The frame holds a hand-cranked downrigger on a boat's transom, in salt water and sun. 12,000 a year. Datum: spindle axis, z = 0 at the spool's top face, −x aft; mm.
- Transom: square-edged, 25–50 thick, top at z = −55, aft face at x = −62.
- Clamp nut: brass hexagon, 15.9 across flats, 10.5 long, axis along x at z = −74, front face x = 12.3; pushed towards +x with 2.2 kN. Its 3/8 in screw runs on through the jaw.
- Spindle: upright 3/8 in bolt, head 14.3 across flats and 6 thick, its upper face at z = −31.
- Brake plate: underside z = −24, 5.4 holes at x = ±31; 4.6 N m.
- Spool: 120 across, down to z = −21. Crank sweeps 72 radius above z = 7.
- Swivel head: 6.2 bore centred on (−283, −21, 94), rising 24° aft; neck 27 long, two forks 19 apart inside; 147 N at its pulley's axis, 31 below the bar and 2.5 forward of the neck's middle: 126 N along the bar towards the spool, 76 N across it.
- Rod holder: 5 mm bolts along y at x, z = (−104, −1) and (−100, −35).

Clamp, deck, boom and head pivot have to stay in line under load, so I make them one injection moulding in PA6-GF30, with nut and bolt moulded in. The nut pushes on a closed wall 5 mm thick, pierced only by the screw's hole.

The boom is a channel open below, with 2.5 mm sides at the lower edge, cross ribs and a 4.2 mm flange on top, 3.2 mm thick over the channel. It passes about 2.8 mm under the crank. Three keel ribs sit on the transom. The outer two run deep from jaw to jaw; the middle one rises forward of x = −35 to the spindle's socket. The corner at the fixed jaw is undercut so that a square edge beds on both faces.

The head's pivot is a 6 mm bar on two braced arms, 37 mm apart. The pull runs mostly along the bar and 31 mm below it, so it tips the head and loads the aft arm with (126 × 31 + 76 × 17) / 37 = 140 N. At the aft fork, about 8 mm from that arm, the bar bends at 140 × 8 / 21 = 53 MPa, about half the 110 MPa or so at which moist PA6-GF30 breaks. Two collars, 18.4 mm over their outer faces, locate the forks. Pegs 5 mm across and 1.4 mm high hold the brake plate. Slots core out the thick deck.

CAD program (CadQuery, mm):

```python
"""Frame."""

import cadquery as cq
from math import asin, cos, radians, sin, sqrt, tan

DRAFT = 0.6
PLAY = 0.2  # running and slip fits of moulded pieces
THREAD, HEX = 9.525, 14.3  # 3/8 in, 9/16 in across flats
BOLT_HEAD = 6
RIB, FRAME_WALL, JAW_WALL = 4, 2.5, 3.5
DECK_Z, DECK_HALF, NEST_R = -24, 25, 61.5
FLARE_X, FLARE_L = -59, 13  # where the web widens into the deck
THROAT_Z, THROAT_R = -45, 12
KEEL_Z, KEEL_R, KEEL_RIB, KEEL_RIB_X, KEEL_INNER, KEEL_OUTER = -55, 18, 4.5, -35, 8.3, 12.6  # three ribs that sit on the transom; the outer two carry the clamp's force from jaw to jaw
UNDERCUT_X, UNDERCUT_Z, UNDERCUT_A, UNDERCUT_B = -59, -61, 10, 7  # an oval in the corner of keel and fixed jaw
FIXED_X, FIXED_T, FIXED_Z = -62, 15, -98.5  # fixed jaw: face, thickness at its foot, foot
JAW_X, JAW_T, JAW_Z, JAW_LEAN, JAW_PLATE = 12.5, 15, -84, 10, 2.3  # the same of the screw jaw
CLAMP_Z, NUT_BLOCK_Z, CHANNEL_HALF = -74, -62, 8
NUT_X = 12.3
NUT_HEX = 15.9
NUT_T = 10.5
JAW_HOLE = 11.5  # for the clamp screw; it leaves a land on the nut's back on which the mould shuts
NUT = cq.Plane.named("YZ", (0, 0, CLAMP_Z))
BOLT_Z, SOCKET_HEX, SOCKET_Z = -31, 19.5, -38.5
SAVERS, SAVER_W = [(-60, 18, 10.5, DECK_Z, DECK_Z - 2.5), (-9, 9, 10.5, DECK_Z, DECK_Z - 11), (15, 25.5, 8, JAW_Z, JAW_Z + 2.5)], 3  # slots that core out thick junctions: x0, x1, y, z0, z1
PEG_X, PEG_D, PEG_H = 31, 5, 1.4  # hold the clutch plate
RISE, BOOM_Z, FLANGE_T, SHOULDER, SHOULDER_R = 24, -32.5, 4.2, 27, 4
BOOM = cq.Plane((0, 0, BOOM_Z), (-cos(radians(RISE)), 0, sin(radians(RISE))), (sin(radians(RISE)), 0, cos(radians(RISE))))
FLANGE = [(55, 26), (146, 10.5, 60)]  # s (along the boom from the spindle's axis), half width, corner radius
NOSE = [(326.5, 7.8, 1), (326.5, 17, 5), (337, 17, 5), (339.5, -7.6, 12)]  # it curls towards the aft arm
NOSE_X, NOSE_R, WEB_BOW = -298, 4.7, 3700  # the web in plan: nose, and radius of its hollow sides
BELLY = [(FIXED_X - FIXED_T, FIXED_Z), (-108, -56), (-162, -1), (-310, 86)]
BOOM_RIBS = [FIXED_X - 1, -88, -122, -162, -200, -238, -274, NOSE_X - 3]
HOLDER_HOLES, HOLDER_D = [(-104, -1), (-100, -35)], 5.5
BAR_Y, BAR_D, ARM_HALF = 21, 6, 2.8
NECK_S, NECK_L = 296.5, 27
BAR_COLLAR_D, BAR_COLLAR_T = 9, 2  # inside the head's neck
ARMS = [
    [(278, 4), (285.5, 4), (292, 25, 2.5), (285, 25, 2.5)],
    [(328, 4), (333.5, 4), (335, 25, 2.5), (328, 25, 2.5)],
    [(324.5, 4), (333.5, 4), (331.5, 12)],  # widens the foot of the second arm
]
GUSSETS, GUSSET_T, GUSSET_H = [(284.5, 289), (329.5, 331.5)], 4.5, 9  # under the arms: s at the web and at the bar
HEAD_WALL = 1.8
FORK_T = 2.2


def lean(height, angle=DRAFT):
    return height * tan(radians(angle))


def outline(points):
    """A sketch through points; a third number rounds that corner."""
    sketch = cq.Sketch().polygon([point[:2] for point in (*points, points[0])])
    for x, y, radius in (point for point in points if point[2:]):
        sketch = sketch.reset().vertices(cq.selectors.NearestToPointSelector((x, y, 0))).fillet(radius)
    return sketch.reset()


def post(d, z0, z1, at=(0, 0), draft=0):
    """A round boss, pin or hole of diameter d at z0; draft narrows it towards z1."""
    section = [(0, z0), (d / 2, z0), (d / 2 - lean(abs(z1 - z0), draft), z1), (0, z1)]
    return cq.Workplane("XZ").polyline(section).close().revolve(360, (0, 0, 0), (0, 1, 0)).translate((*at, 0))


def prism(sketch, z0, z1, draft=0, plane="XY"):
    """Extrudes a sketch from z0 to z1; draft narrows it towards z1."""
    return cq.Workplane(plane).workplane(offset=z0).placeSketch(sketch).extrude(z1 - z0, taper=draft)


def rectangle(x0, x1, y0, y1, *radius):
    return outline([(x, y, *radius) for x, y in ((x0, y0), (x1, y0), (x1, y1), (x0, y1))])


def hexagon(size, z0, z1, plane="XY", draft=0):
    return cq.Workplane(plane).workplane(offset=z0).polygon(6, 2 * size / sqrt(3)).extrude(z1 - z0, taper=draft)


def web_half(x, z=FIXED_Z):
    return NOSE_R + (x - NOSE_X) ** 2 / (2 * WEB_BOW) + lean(z - FIXED_Z)


def web(z):
    """The web's outline at z: a round nose and hollow sides that run on into the deck."""
    bow = WEB_BOW + (FLARE_X - NOSE_X) ** 2 / (4 * WEB_BOW)
    turn = asin((FLARE_X + FLARE_L - NOSE_X) / bow)
    nose, radius = web_half(NOSE_X, z), bow + lean(high - z)
    (x1, y1), (x2, y2) = [(NOSE_X + radius * sin(a), nose + radius * (1 - cos(a))) for a in (turn / 2, turn)]
    return (
        cq.Workplane("XY", origin=(0, 0, z))
        .moveTo(NOSE_X, nose)
        .threePointArc((x1, y1), (x2, y2))
        .lineTo(x2, -y2)
        .threePointArc((x1, -y1), (NOSE_X, -nose))
        .threePointArc((NOSE_X - nose, 0), (NOSE_X, nose))
        .close()
        .val()
    )


def jaw_back(z):
    return JAW_X + JAW_T + lean(z - JAW_Z, JAW_LEAN)


def gable(half, ridge, z, side):
    """An outline between a level line at z and one slope of a hexagon's corner at ridge."""
    fall = lean(half, 30)
    return outline([(-side * half, z), (side * half, z), (side * half, ridge + fall), (-side * half, ridge - fall)])


def jaw_pockets():
    """The room between the screw jaw's four ribs, and the screw's hole."""
    floor, back, roof, low = JAW_X + JAW_PLATE, jaw_back(DECK_Z) + RIB, DECK_Z - RIB, JAW_Z - RIB
    pockets = prism(rectangle(-CHANNEL_HALF, CHANNEL_HALF, low, roof), back, JAW_X + JAW_T + 0.3, DRAFT, "YZ")
    for side in (1, -1):
        pockets = pockets.union(prism(rectangle(side * (CHANNEL_HALF + RIB), side * (DECK_HALF - RIB + 0.4), low, roof), back, floor, DRAFT, "YZ"))
        pockets = pockets.union(prism(gable(CHANNEL_HALF, NUT_BLOCK_Z, roof, side), back, floor, DRAFT, "YZ"))
    hole = cq.Workplane("YZ", origin=(back, 0, CLAMP_Z)).circle(JAW_HOLE / 2 + 0.2).extrude(NUT_X + NUT_T - back, taper=DRAFT)
    return pockets.union(hole)


def throat(z, radius, corner=()):
    """The room between the jaws, up to z; radius is the corner at the screw jaw."""
    low = FIXED_Z - 5
    return outline([(JAW_X - lean(low - JAW_Z), low), (JAW_X - lean(z - JAW_Z), z, radius), (FIXED_X + lean(z - FIXED_Z), z, *corner), (FIXED_X + lean(low - FIXED_Z), low)])


def undercut():
    """The corner at the fixed jaw is rounded inside the jaw, so that a square-edged transom lies flat on jaw and keel"""
    y0, y1 = -DECK_HALF, KEEL_OUTER + 2
    return (
        cq.Workplane("XZ", origin=(UNDERCUT_X, y0, UNDERCUT_Z))
        .ellipse(UNDERCUT_A - lean(y0), UNDERCUT_B - lean(y0))
        .workplane(offset=y0 - y1)
        .ellipse(UNDERCUT_A - lean(y1), UNDERCUT_B - lean(y1))
        .loft(ruled=True)
    )


def brace(root, s, y, half, drop=0):
    """A gusset's section, level with the boom's top or lower by drop."""
    points = [(root - half, 2), (root + half, 2), (s + half, y), (s - half, y)]
    return cq.Wire.makePolygon([BOOM.toWorldCoords((*point, 0)) - cq.Vector(0, 0, drop) for point in points], close=True)


high, deck_end = BOOM_Z + lean(-BELLY[-1][0], RISE), jaw_back(DECK_Z) + 2

# Web and deck: one drafted body
deck, flare = DECK_HALF + lean(high - JAW_Z), web_half(FLARE_X, high)
tip = FLARE_X - flare * FLARE_L / (deck - flare)
plan = outline([(tip, 0), (FLARE_X + FLARE_L, -deck), (deck_end + RIB, -deck), (deck_end + RIB, deck), (FLARE_X + FLARE_L, deck)])
frame = prism(plan, high, FIXED_Z - 1, DRAFT).union(cq.Solid.makeLoft([web(high), web(FIXED_Z - 1)], True))
profile = (
    cq.Workplane("XZ")
    .moveTo(*BELLY[0])
    .threePointArc(*BELLY[1:3])
    .polyline(
        [BELLY[3], (BELLY[-1][0], high), (FLARE_X + FLARE_L, BOOM_Z + lean(-FLARE_X - FLARE_L, RISE)), (0, DECK_Z),
         (jaw_back(DECK_Z), DECK_Z), (jaw_back(JAW_Z), JAW_Z), (0, JAW_Z), (0, FIXED_Z)],
        includeCurrent=True,
    )
    .close()
    .extrude(2 * DECK_HALF, both=True)
)
frame = frame.intersect(profile).cut(prism(throat(KEEL_Z, KEEL_R), -2 * DECK_HALF, 2 * DECK_HALF, plane="XZ"))

# Flange along the top of the boom
flange = prism(outline(FLANGE + NOSE + [(s, -y, *r) for s, y, *r in FLANGE[::-1]]), 0, FLANGE_T, SHOULDER)
flange = flange.faces(">Z").edges("not <X").fillet(SHOULDER_R)
frame = frame.union(flange.val().moved(BOOM.location))
# The room that the spool takes out of the boom's root
frame = frame.cut(post(2 * NEST_R, DECK_Z, -DECK_Z, draft=-DRAFT))
body = frame

# Pivot bar on two arms; two half collars, square on the side that leaves the mould, locate the head
for arm in ARMS:
    for side in (1, -1):
        frame = frame.union(prism(outline(arm), 0, side * ARM_HALF, SHOULDER, BOOM))
for root, end in GUSSETS:
    upper = brace(root, end, BAR_Y + 2, GUSSET_T / 2)
    lower = brace(root, root + (end - root) / 7, 5, GUSSET_T / 2 - 0.5, GUSSET_H)
    frame = frame.union(cq.Solid.makeLoft([upper, lower], True))
s0, s1, r, inset = NECK_S, NECK_S + NECK_L, BAR_D / 2, HEAD_WALL + FORK_T + 1.5 * PLAY
bar = (
    cq.Workplane(BOOM)
    .center(0, BAR_Y)
    .polyline([(s0 - 8.4, 0), (s0 - 6.4, r), (s1 + 7.4, r), (s1 + 9.4, 0)])
    .close()
    .revolve(360, (0, 0, 0), (1, 0, 0))
)
frame = frame.union(bar)
for s, side in ((s1 - inset, 1), (s0 + inset, -1)):
    collar = (
        cq.Workplane(BOOM)
        .center(s, BAR_Y)
        .polyline([(0, 0), (0, BAR_COLLAR_D / 2), (-side * BAR_COLLAR_T, BAR_COLLAR_D / 2), (-side * (BAR_COLLAR_T + lean(BAR_COLLAR_D / 2, SHOULDER)), 0)])
        .close()
        .revolve(180, (0, 0, 0), (side, 0, 0))
    )
    frame = frame.union(collar)

# The boom is a ribbed channel, open below
below = cq.Workplane(BOOM).workplane(offset=1).rect(1000, 200).extrude(-300)
for x0, x1 in zip(BOOM_RIBS, BOOM_RIBS[1:]):
    low = next((z0 + (z1 - z0) * (x0 - a) / (b - a) for (a, z0), (b, z1) in zip(BELLY, BELLY[1:]) if a >= x0 > b), FIXED_Z) - 2
    ends = [(x, web_half(x, low) - (JAW_WALL if x > BOOM_RIBS[1] + RIB else FRAME_WALL)) for x in (x0 - FRAME_WALL / 2, x1 + FRAME_WALL / 2)]
    pocket = prism(outline(ends + [(x, -y) for x, y in ends[::-1]]), low, BOOM_Z + lean(-x1, RISE) + RIB, DRAFT)
    frame = frame.cut(pocket.intersect(below))

# Pockets under the deck leave the keel's ribs
low, roof, outer = KEEL_Z - KEEL_R - 2, DECK_Z - RIB + 0.5, DECK_HALF - RIB + 1
x0, x1 = FIXED_X + lean(low - FIXED_Z), JAW_X - lean(low - JAW_Z)
frame = frame.cut(prism(rectangle(x0, x1, -KEEL_INNER, KEEL_INNER), low, roof, DRAFT))
arch = prism(throat(THROAT_Z, THROAT_R, [THROAT_R]), -2 * DECK_HALF, 2 * DECK_HALF, plane="XZ")
for side in (1, -1):
    frame = frame.cut(arch.intersect(prism(rectangle(x0 - RIB, x1 + RIB, side * KEEL_OUTER, side * (DECK_HALF + RIB)), low, roof, DRAFT)))
    frame = frame.cut(prism(outline([(x1, side * KEEL_OUTER), (x1, side * outer), (FLARE_X + FLARE_L + 0.5, side * outer), (FLARE_X + 2, side * KEEL_OUTER)]), low, roof, DRAFT))
rib = body.intersect(prism(rectangle(BOOM_RIBS[1], JAW_X + 1, -KEEL_RIB / 2 - 0.6, KEEL_RIB / 2 + 0.6), BOOM_Z + lean(-BOOM_RIBS[1], RISE) + RIB, FIXED_Z - 1, DRAFT))
rise = [(KEEL_RIB_X, FIXED_Z), (JAW_X + 2, FIXED_Z), (JAW_X + 2, SOCKET_Z), (-SOCKET_HEX / 2, SOCKET_Z), (KEEL_RIB_X, KEEL_Z)]
frame = frame.union(rib.cut(prism(outline(rise), -KEEL_INNER, KEEL_INNER, plane="XZ")))  # the middle rib rises to the spindle's socket
frame = frame.cut(undercut())

# The deck is moulded round the spindle's head; a pin that backs the head leaves a hole
frame = frame.union(hexagon(SOCKET_HEX, DECK_Z - 1, SOCKET_Z, draft=DRAFT))
frame = frame.cut(hexagon(HEX, BOLT_Z, BOLT_Z - BOLT_HEAD))
frame = frame.cut(post(THREAD, DECK_Z, BOLT_Z))
frame = frame.cut(post(HEX - 2, SOCKET_Z, BOLT_Z - BOLT_HEAD))
for x in (PEG_X, -PEG_X):
    frame = frame.union(post(PEG_D, DECK_Z, DECK_Z + PEG_H, (x, 0), draft=DRAFT))

# Screw jaw: the room between its ribs
frame = frame.cut(jaw_pockets())
# The jaw is moulded round the nut, so that the wall behind it has no free edge
frame = frame.cut(hexagon(NUT_HEX, NUT_X, NUT_X + NUT_T, NUT))

# Slots core out the deck under the spool, and the jaw's foot beside the nut
for x0, x1, y, z0, z1 in SAVERS:
    for side in (1, -1):
        frame = frame.cut(prism(rectangle(x0, x1, side * y - SAVER_W / 2, side * y + SAVER_W / 2, 1), z0, z1, DRAFT))

# Holes for a rod holder
frame = frame.cut(cq.Workplane("XZ").pushPoints(HOLDER_HOLES).circle(HOLDER_D / 2).extrude(DECK_HALF, both=True))

result = frame
```
